Sixty times a year we need the right outer panel of a drone's detachable wing, which lifts 57 N at x 560 in a 4 g pull-up. In mm from the nose at ground level (x right, y forward, z up), it runs from x 318 (y -228 to -460, 26 thick) to a wing tip at x 642 (y -250 to -447, 22 thick).

Carbon tubes of 13.9 and 7.9 diameter run through at y -280, z 197.5 and y -386, z 195.5. An M2 set screw over each at x 341, in an insert of 3 mm diameter, holds it while the glue cures. An aileron from x 321.5 to 640 swings ±20° on a 2 mm rod at y -402, z 196.5; its slots, 3, 4.2 and 5.2 wide, are at x 341, 484 and 630. A servo, 30 × 10 × 28, lies with its output at x 331, y -358, z 192.5 and pushes 40 N. Its lugs take 2.2 mm tapping screws at x 345, y -366 and -330, and a cover, 41 × 47 × 0.8, closes the opening below it. A latch block 21 × 22 sits at x 330, y -300 above z 202, and a plug with a 14 × 8 flange at y -322, z 198.

With carbon tubes for the bending, a thin printed shell is enough. PA12 sintering lets the servo seat, hinge lugs and latch well grow with the 0.9 mm skin.

Ribs at x 385, 450, 515 and 580, and one at the tip joint, hold the section and carry collars round both tubes. The bores are 14.3 and 8.3 mm, which leaves 0.2 mm of glue all round, fed through ports from below at the first four ribs, and from the collars' open ends at the tip joint before the tip goes on.

A wall closes the shell ahead of the aileron. Three 2.4 mm lugs reach back from it: the first has 0.3 mm each side in its slot and locates the aileron, and the wider slots let the surface grow in the sun.

The servo hangs on two posts in a framed opening underneath. Webs 1.2 mm thick tie the posts to the ribs on both sides, so the skin doesn't take the 40 N alone. The plug's recess has 0.7 mm of float round it.

The model, in CadQuery:

```python
"""Right outer wing."""

import math
import cadquery as cq

BOND = 0.15  # glue line
PILOT = 1.7
FRAME_T = 1.2
SKIN = 0.9
TRAILING_EDGE = 1.0  # blunt
JOINT_X, TIP_X = 318, 642  # bonded joints at root and tip
WING_ROWS = [  # x, leading edge y and z, trailing edge y and z, thickness, camber
    (JOINT_X, -228, 193, -460, 187, 26, 9),
    (TIP_X, -250, 194, -447, 188, 22, 7),
]
MAIN_SPAR, REAR_SPAR = (-280, 197.5, 16), (-386, 195.5, 10)  # y, z, diameter
SPARS = (MAIN_SPAR, REAR_SPAR)
SPAR_WALL = 1
SPAR_PLAY = 0.1
GLUE_PORT = 2
OUTER_RIBS = (385, 450, 515, 580)
SPAR_SCREW_X = 341  # it holds the tubes, plugged together, while the bond cures
LATCH_Y = -300
LATCH_WIDTH = 18
LATCH_UNDER = 211.3
LATCH_PIVOT = (326.5, 207.5)
LATCH_BASE_X = (319.4, 340.3)
LATCH_BASE_Z = (202, 212.2)
LATCH_BASE_WIDTH = 22
WING_PLUG = (-322, 198, 10, 5)  # y, z, width, height
PLUG_FLANGE, PLUG_FLOAT = (14, 8, 1), 0.7  # the plug finds its place, and is bonded while mated
HINGE_HOLE = 2.3
HINGE_GAP = 2.8
AILERON_HINGE = (-402, 196.5)
AILERON_LUGS = (341, 484, 630)
AILERON_SERVO = ((331, -358, 192.5), 1, 30, 10, 28)
SERVO_NOSE = 5
SERVO_LUG = 3
COVER_T = 0.8
SERVO_WEB_Z = 200  # webs above this tie the aileron servo's posts to the ribs on both sides
FAR = 1100
ALL = (-FAR, FAR)


def block(xs, ys, zs):
    """A box between two values on each axis."""
    size = [abs(b - a) for a, b in (xs, ys, zs)]
    return cq.Workplane("XY", origin=(min(xs), min(ys), min(zs))).box(*size, centered=False)


def about(middle, size):
    return middle - size / 2, middle + size / 2


def aerofoil(x, nose_y, nose_z, tail_y, tail_z, thick, camber, wall=0):
    """A NACA four-digit section from nose to tail. With wall: the room inside it."""
    chord = nose_y - tail_y

    def half(s):
        return 5 * thick * (0.2969 * s ** 0.5 - 0.126 * s - 0.3516 * s ** 2 + 0.2843 * s ** 3 - 0.1036 * s ** 4) + s * TRAILING_EDGE / 2

    def skin(u):
        s = min(u * u, 1)
        arch = 1 - ((s - 0.4) / (0.4 if s < 0.4 else 0.6)) ** 2
        return cq.Vector(nose_y - s * chord, nose_z + s * (tail_z - nose_z) + camber * arch + math.copysign(half(s), u))

    last = max(k / 1000 for k in range(300, 986) if half(k / 1000) > wall + 0.6) ** 0.5 if wall else 1
    points = []
    for k in range(-14, 15):
        u = last * k / 14
        way = (skin(u + 0.001) - skin(u - 0.001)).normalized()
        p = skin(u) + cq.Vector(-way.y, way.x) * wall
        points.append((p.x, p.y))
    return cq.Workplane("YZ", origin=(x, 0, 0)).spline(points, parameters=list(range(29))).close()


def wing(wall=0):
    """The right wing between its two rows."""
    return cq.Workplane(obj=cq.Solid.makeLoft([aerofoil(*row, wall).val() for row in WING_ROWS]))


def rib(at):
    """A 1 mm rib with a 2.5 mm rim, and a post round each spar."""
    t = (at - JOINT_X) / (TIP_X - JOINT_X)
    row = [a + t * (b - a) for a, b in zip(*WING_ROWS)]
    room = aerofoil(*row, SKIN).extrude(3).translate((-1, 0, 0))
    window = room.translate((0, 0, 2.5)).intersect(room.translate((0, 0, -2.5)), clean=False)
    for y, _, d in SPARS:
        window = window.cut(block(ALL, about(y, d + 8), ALL), clean=False)
    return block((at, at + 1), ALL, ALL).cut(window, clean=False)


def latch_well(grow, top=230):
    (x0, x1), floor = LATCH_BASE_X, LATCH_BASE_Z[0]
    return block((x0 - grow, x1 + grow), about(LATCH_Y, LATCH_BASE_WIDTH + 2 * grow), (floor - grow, top))


def spar_screw_hole(spar, d):
    """A hole down to where the set screw bears on the spar."""
    y, z, spar_d = spar
    seat = z + spar_d / 2 - (SPAR_WALL + SPAR_PLAY / 2)
    return cq.Workplane("XY", origin=(SPAR_SCREW_X, y, seat - 1)).circle(d / 2).extrude(20)


hinge_y, hinge_z = AILERON_HINGE
plug_y, plug_z, plug_w, plug_h = WING_PLUG
(servo_x, servo_y, servo_z), servo_way, servo_length, servo_width, servo_height = AILERON_SERVO

# Middles of the lying servo's two lugs
servo_screws = [
    (servo_x + servo_height / 2, servo_y + servo_way * u)
    for u in (-SERVO_NOSE - SERVO_LUG, servo_length - SERVO_NOSE + SERVO_LUG)
]


def bay_outline(grow, z0, z1):
    middle = (servo_x + (servo_height - 3) / 2, servo_y + servo_way * (servo_length / 2 - SERVO_NOSE), z0)
    return (
        cq.Workplane("XY", origin=middle)
        .box(servo_height + 9 + 2 * grow, servo_length + 13 + 2 * grow, z1 - z0, centered=(True, True, False))
        .edges("|Z")
        .fillet(1.5 + grow)
    )


# The room inside the skin, less all that stands in it
room = (
    wing(SKIN)
    .cut(block((0, JOINT_X + 1.2), ALL, ALL), clean=False)
    .cut(block(ALL, (hinge_y + HINGE_GAP + 1, -FAR), ALL), clean=False)
)
for x in (*OUTER_RIBS, TIP_X - 1):
    room = room.cut(rib(x), clean=False)
    # a collar round both spars
    for y, _, d in SPARS:
        room = room.cut(block((x - 2, x + 3), about(y, d + 3), ALL), clean=False)
for y, _, d in SPARS:
    room = room.cut(block((0, JOINT_X + 4), about(y, d + 1), ALL), clean=False)
room = (
    room.cut(latch_well(BOND + 1), clean=False)
    .cut(block((0, JOINT_X + 3), about(plug_y, PLUG_FLANGE[0] + 7), about(plug_z, PLUG_FLANGE[1] + 4)), clean=False)
    .cut(cq.Workplane("XY", origin=(0, 0, servo_z + 1)).pushPoints(servo_screws).circle(5.4 / 2).extrude(30), clean=False)
)
for _, y in servo_screws:
    room = room.cut(block((0, OUTER_RIBS[0] + 0.5), about(y, FRAME_T), (SERVO_WEB_Z, FAR)), clean=False)
for spar in SPARS:
    room = room.cut(spar_screw_hole(spar, 6.4), clean=False)

part = wing().cut(room, clean=False).cut(block(ALL, (hinge_y + HINGE_GAP, -FAR), ALL), clean=False)
for y, z, d in SPARS:
    bore = cq.Workplane("YZ", origin=(0, y, z)).circle((d - 2 * SPAR_WALL + 2 * BOND) / 2).extrude(FAR)
    part = part.cut(bore, clean=False)

part = part.cut(latch_well(BOND), clean=False).cut(
    block((0, LATCH_PIVOT[0]), about(LATCH_Y, LATCH_WIDTH + 0.6), (LATCH_UNDER - 0.5, FAR)), clean=False
)

# Adhesive is injected into each collar from below, once the spars are in
for y, z, _ in SPARS:
    ports = (
        cq.Workplane("XY", origin=(0, 0, z))
        .pushPoints([(x + 0.5, y) for x in OUTER_RIBS])
        .circle(GLUE_PORT / 2)
        .extrude(-20)
    )
    part = part.cut(ports, clean=False)

# Aileron hinge
lug_y0, lug_y1 = hinge_y - 2.2, hinge_y + HINGE_GAP + 2
for x in AILERON_LUGS:
    lug = block(about(x, 2.4), (lug_y0, lug_y1), about(hinge_z, 4.4)).edges("|X").fillet(2.1)
    part = part.union(lug, clean=False)
part = part.cut(cq.Workplane("YZ", origin=(0, hinge_y, hinge_z)).circle(HINGE_HOLE / 2).extrude(FAR), clean=False)

for w, h, depth in ((plug_w, plug_h, 4), PLUG_FLANGE):
    pocket = block((0, JOINT_X + depth + BOND), about(plug_y, w + 2 * PLUG_FLOAT), about(plug_z, h + 2 * PLUG_FLOAT))
    part = part.cut(pocket, clean=False)
for spar in SPARS:
    part = part.cut(spar_screw_hole(spar, 3), clean=False)

# A frame in the lower skin, with a recess for the cover, and pilot holes in the posts
floor = servo_z - servo_width / 2 - 0.3 - COVER_T
part = (
    part.union(bay_outline(3.4, floor, floor + 3.6), clean=False)
    .cut(bay_outline(0, floor - 3, floor + 4), clean=False)
    .cut(bay_outline(2.2, floor - 3, floor + COVER_T), clean=False)
    .cut(cq.Workplane("XY", origin=(0, 0, servo_z + 1)).pushPoints(servo_screws).circle(PILOT / 2).extrude(5.5), clean=False)
)

result = part
```
